- Presses down on two concentric transformer coils at once, and insulates them from the earthed clamp above.
- Datum: pressure screw's axis, 122 mm from the centre of the coils' arcs; height zero is the coils' top.
- The screw pushes with 7 kN on a 30 mm washer, 35 mm up.
- Inner coil: radius 82 to 108, with a 3 mm shim on top. Outer coil: from radius 136. The block must keep them apart.
- Silicone pads, 39 mm wide, lie between block and coils at radius 82–106 and 138–163. They are 8 mm thick, 6.4 when squeezed.
- A cylinder at radius 121–123 stands 5 mm up and must stay free.
- Room: the core's yoke hangs 36.5 mm up from 40 mm inward of the screw, measured 43–48° off the coils' radius; from 49 mm, 29 mm.
- A short circuit drives the coils apart along their axis, one up and the other down, with 3 kN at each block.
- Warm, dry air; 3,600 a year.

One screw has to load two coils equally, so the block is a short beam with a pad at each end and the screw midway. It's epoxy, for insulation, made by pressure gelation; 3,600 a year repay the mould. The sides have 1° of draft.

Each pad sits in a recess 2.4 mm deep. The inner recess lies 3 mm further from the coils, to make up for the shim. Rims of 3 mm round 39 mm pads make the block 45 mm wide.

A 12 mm rib drops between the coils with 1 mm of play to each. A trough in it clears the cylinder's end by 3 mm. This is the weakest section: 3,500 N × 28 mm on 45 × 27 mm gives about 18 MPa, in tension at the trough's floor. The floor's corners therefore have a 6 mm radius. A short circuit only shifts load between the pads. The M10 screw's head is 16 mm across, so its 7 kN can bear at most 8 mm off the axis before the block tips. That shifts 7,000 N × 8 mm / 56 mm = 1,000 N at most, to about 4,500 N on one pad and 2,500 N on the other; the pads below the coils take the rest of the 3 kN. The bending is then at most 2,500 N × 36 mm, less than the steady 3,500 N × 28 mm.

The inner top edge has a 15 mm chamfer; left square, it would pass only 0.5 mm under the yoke. A shallow recess locates the washer.

CAD program (CadQuery, mm):

```python
"""Support block. Presses on top of the coils; the recess takes the washer under the pressure screw's head.

It is drawn upside down: the origin lies on the screw's axis in the block's top face, 36 mm above the coils' top.
z points down to the coils, and x outward from the centre of their arcs. LV is the inner coil, HV the outer one.
"""

import math
import cadquery as cq

BLOCK_IN, BLOCK_OUT, BLOCK_W, BLOCK_H, BLOCK_CHAMFER, BLOCK_R = 43, 50, 45, 32, 15, 2  # the ends are measured from the screw
PRESSURE_R = 122
RIB_H, RIB_PLAY, DRAFT = 12, 1, 1
CYLINDER_END_PLAY, TROUGH_W, TROUGH_R = 3, 14, 6  # the block bridges the cylinder, with no sharp notch under the screw
RECESS_D = 31
RECESS_DEPTH = 1
PAD_T, PAD_R, PAD_GRIP, SEAT_RIM = 8, 2, 0.8, 3  # silicone of 70 Shore A
LV_SEAT = (82, 106)
HV_SEAT = (138, 163)
PAD_PROUD, PAD_SQUEEZE = 4, 1.6  # the pads stand 4 out of the block once the screw has squeezed them by 1.6
SEAT_DEPTH = PAD_T - PAD_SQUEEZE - PAD_PROUD
SHIM_T = 3
LV_OUT = 107
WRAP_T = 1
CYLINDER_IN, CYLINDER_T, CYLINDER_PROUD = 121, 2, 5
HV_IN = 136
RADIAL_CENTRE = (-PRESSURE_R, 0, 0)  # of the coils' arcs
SEAT_FLOORS = (BLOCK_H - SEAT_DEPTH, BLOCK_H - SHIM_T - SEAT_DEPTH)  # of the HV pad and the LV pad


def pad_seat(inner, outer, height):
    """The seat of a pad, which grips the pad all round."""
    return (
        cq.Workplane("XY", origin=((inner + outer) / 2 - PRESSURE_R, 0, height))
        .box(outer - inner - PAD_GRIP, BLOCK_W - 2 * SEAT_RIM - PAD_GRIP, SEAT_DEPTH, centered=(True, True, False))
        .edges("|Z")
        .fillet(PAD_R - PAD_GRIP / 2)
    )


half = BLOCK_W / 2
corners = [(-BLOCK_IN, -half), (BLOCK_OUT, -half), (BLOCK_OUT, half), (-BLOCK_IN, half)]
slope = math.tan(math.radians(DRAFT))

parting = cq.Sketch().polygon(corners + corners[:1]).vertices(">X").fillet(BLOCK_R)
block = (
    cq.Workplane("XY", origin=(0, 0, BLOCK_H))
    .placeSketch(parting)
    .extrude(-BLOCK_H, taper=DRAFT)
    .faces("<Z")
    .edges("<X")
    .chamfer(BLOCK_CHAMFER)
)

# The rib keeps the two coils apart and its groove takes the cylinder
rib_in = LV_OUT + WRAP_T + RIB_PLAY
rib_out = HV_IN - RIB_PLAY
side_in = math.sqrt(rib_in**2 - half**2) - PRESSURE_R
side_out = math.sqrt(rib_out**2 - half**2) - PRESSURE_R
rib = (
    cq.Workplane("XY", origin=(0, 0, BLOCK_H))
    .moveTo(side_in, -half)
    .lineTo(side_out, -half)
    .threePointArc((rib_out - PRESSURE_R, 0), (side_out, half))
    .lineTo(side_in, half)
    .threePointArc((rib_in - PRESSURE_R, 0), (side_in, -half))
    .close()
    .extrude(RIB_H, taper=DRAFT)
)

shim = cq.Workplane(
    obj=cq.Solid.makeCone(
        rib_in - SHIM_T * slope, rib_in, SHIM_T, pnt=cq.Vector(-PRESSURE_R, 0, BLOCK_H - SHIM_T), dir=cq.Vector(0, 0, 1)
    )
)

floor = BLOCK_H + PAD_PROUD - CYLINDER_PROUD - CYLINDER_END_PLAY
groove_r = CYLINDER_IN + CYLINDER_T / 2
bottom = TROUGH_W / 2
top = bottom + BLOCK_H * slope
trough = (
    cq.Sketch()
    .polygon(
        [
            (groove_r - bottom, floor),
            (groove_r + bottom, floor),
            (groove_r + top, floor + BLOCK_H),
            (groove_r - top, floor + BLOCK_H),
            (groove_r - bottom, floor),
        ]
    )
    .vertices("<Y")
    .fillet(TROUGH_R)
)
groove = cq.Workplane("XZ", origin=RADIAL_CENTRE).placeSketch(trough).revolve(360, (0, 0, 0), (0, 1, 0))

recess = cq.Workplane("XY").circle(RECESS_D / 2).extrude(RECESS_DEPTH)

# A pad's seat lies to each side of the rib, the inner one a shim's thickness further from the coils
result = (
    block.union(rib)
    .cut(shim)
    .cut(groove)
    .cut(pad_seat(*HV_SEAT, SEAT_FLOORS[0]))
    .cut(pad_seat(*LV_SEAT, SEAT_FLOORS[1]))
    .cut(recess)
)
```
